Wafers are dropped on a flat stage by a robot arm and must centre themselves. This guide serves the front right of the rim; a second one serves the rear. Angles count anticlockwise from the right, about the wafer's centre; heights count from the stage's top.
- Wafer: 200 ± 0.2 mm, 53 g, arriving up to 2 mm off centre.
- The wafer's underside rests at height 15.
- Pocket radius shared with the other guide: 100.4 mm.
- Support is needed near -89°, -58° and -26°.
- Stage threads: M3 at radius 107, at -74° and -43°. The stage's round edge lies at radius 115.
- Touch as little of the wafer as possible, and never with metal.
- Solvent vapour; 300 a year.

Acetal is gentle on the wafer's edge and stands the vapour. A milled piece suits 300 a year and keeps ledge and pocket in one part.

The body is an arc from radius 97.5 to 112.5 and 10 mm thick. Only three teeth rise from it, each 1.7° wide, about 3 mm at the rim. Each has a ledge at height 15, which reaches 2.5 mm under a centred wafer.

Above the ledge the tooth slopes outward at 30° from upright, up to height 19. That opens the radius by 4 x tan 30° = 2.3 mm, to 102.7. A wafer 2 mm off centre reaches at most 102.1, so it lands on the slope and slides in.

The M3 heads are sunk 3.4 mm into the body midway between teeth, well below the wafer.

The model, in CadQuery:

```python
"""Wafer guide."""

import math
import cadquery as cq

WAFER_R = 100.4
GUIDE_R, GUIDE_IN, GUIDE_T, TOOTH_Z = 112.5, 97.5, 10, 19
LEDGE_Z, LEAD_IN = 15, 30                           # height of the ledge that the wafer's rim lies on, and the slope above it, in degrees from upright
TOOTH_ANGLES, TOOTH_ARC = (-89.5, -59, -27), 1.7
GUIDE_SCREW_R, GUIDE_SCREW_ANGLES = 107, (-74, -43)
M3_HEAD = (6.5, 3.4)


def polar(r, angle):
    return r * math.cos(math.radians(angle)), r * math.sin(math.radians(angle))


def sector(points, start, arc):
    """Profile of (radius, z) points, revolved about Z from the start angle."""
    return (
        cq.Workplane("XZ")
        .polyline(points).close()
        .revolve(arc, (0, 0, 0), (0, 1, 0))
        .rotate((0, 0, 0), (0, 0, 1), start)
    )


crest = WAFER_R + (TOOTH_Z - LEDGE_Z) * math.tan(math.radians(LEAD_IN))
guide = sector(
    [(GUIDE_IN, 0), (GUIDE_R, 0), (GUIDE_R, GUIDE_T), (GUIDE_IN, GUIDE_T)],
    TOOTH_ANGLES[0],
    TOOTH_ANGLES[-1] + TOOTH_ARC - TOOTH_ANGLES[0],
)
for angle in TOOTH_ANGLES:
    guide = guide.union(sector(
        [(GUIDE_IN, GUIDE_T), (GUIDE_R, GUIDE_T), (GUIDE_R, TOOTH_Z), (crest, TOOTH_Z), (WAFER_R, LEDGE_Z), (GUIDE_IN, LEDGE_Z)],
        angle,
        TOOTH_ARC,
    ))

result = (
    guide.copyWorkplane(cq.Workplane("XY", origin=(0, 0, GUIDE_T)))
    .pushPoints([polar(GUIDE_SCREW_R, a) for a in GUIDE_SCREW_ANGLES])
    .cboreHole(3.4, *M3_HEAD)
)
```
